A pack of up to 2 kg is strapped on a flat metal deck and mustn't slide or be scratched, at up to 3 g. Design the layer between them.

Datum: the craft's middle, mm. The deck is 12.7 wide each side out to y = ±27, swells to 15.7 from y = 32 to 38, then narrows to about 11 at y = 44.5 and stays so. It has triangular windows in two bays, centred on y = ±15. One quarter of a bay has corners (2.4, 0), (9.4, ±9) and (1.3, 2.6), (9.8, 13.6), (1.3, 13.6), mirrored both ways. A cable slot runs from y = 41 to 64, 5.5 wide each side at its front and 3.7 at its rear. Flush screw heads, 6 across, at (±10, ±35) must stay reachable. Screw ends beside the deck come level with its top. Summer heat, 1,200 a year.

Grip and a little height are wanted. EPDM rubber grips the pack and stands sun and heat. At 2 mm thick it lifts the pack clear of the screw ends that come level with the deck.

The pad is die cut from self-adhesive sheet, outline and windows in one stroke, so its shape can follow the deck at no extra work. It keeps the deck's edge along the waist and repeats all twelve windows, which saves mass and leaves no loose rubber over the holes.

At the front it stops at y = −30.5, short of the screw heads there. At the rear it runs on to y = 66, so it passes the other two heads, and has 6.4 mm holes for them; the deck can come off with the pad in place. Behind them it splits into two legs that stay just outside the cable slot.

The model, in CadQuery:

```python
"""Battery pad."""

import cadquery as cq

PAD_T = 2
MID_POST = (10, 35)
SINK_D = 6  # head of a DIN 7991 M3 screw
CORNER = 1.1  # corner radius of the deck's windows
WAIST = [(12.7, 27, 3), (15.7, 32, 3), (15.7, 38, 3), (11, 44.5, 4)]
TRUSS_Y = 15  # the two braced bays of the deck lie this far either side of the middle
TRUSS_SIDE = [(2.4, 0, CORNER), (9.4, -9, CORNER), (9.4, 9, CORNER)]
TRUSS_END = [(1.3, 2.6, CORNER), (9.8, 13.6, CORNER), (1.3, 13.6, CORNER)]
PAD = [(12.7, -30.5, 1), *WAIST, (10.7, 66, 1), (4.6, 66, 1), (6, 45, 2), (0, 40.5, 2)]


def rounded(corners):
    """A plate through corners (x, y, radius)."""
    plate = cq.Workplane("XY").polyline([(x, y) for x, y, _ in corners]).close().extrude(PAD_T)
    for x, y, r in corners:
        corner = cq.selectors.NearestToPointSelector((x, y, PAD_T / 2))
        plate = plate.edges("|Z").edges(corner).fillet(r)
    return plate


def flipped(corners, sx=-1, sy=1):
    return [(sx * x, sy * y, r) for x, y, r in corners]


def about_y(half):
    return half + flipped([c for c in half[::-1] if c[0]])


def pair(at):
    return [(-at[0], at[1]), at]


def truss():
    """The twelve windows that the deck and its pad share."""
    shapes = [TRUSS_SIDE, TRUSS_END, flipped(TRUSS_END, 1, -1)]
    return [
        rounded(flipped(s, sx)).translate((0, y, 0))
        for y in (-TRUSS_Y, TRUSS_Y)
        for sx in (-1, 1)
        for s in shapes
    ]


pad = rounded(about_y(PAD))
for window in truss():
    pad = pad.cut(window)
pad = pad.cut(cq.Workplane("XY").pushPoints(pair(MID_POST)).circle(SINK_D / 2 + 0.2).extrude(PAD_T))

result = pad
```
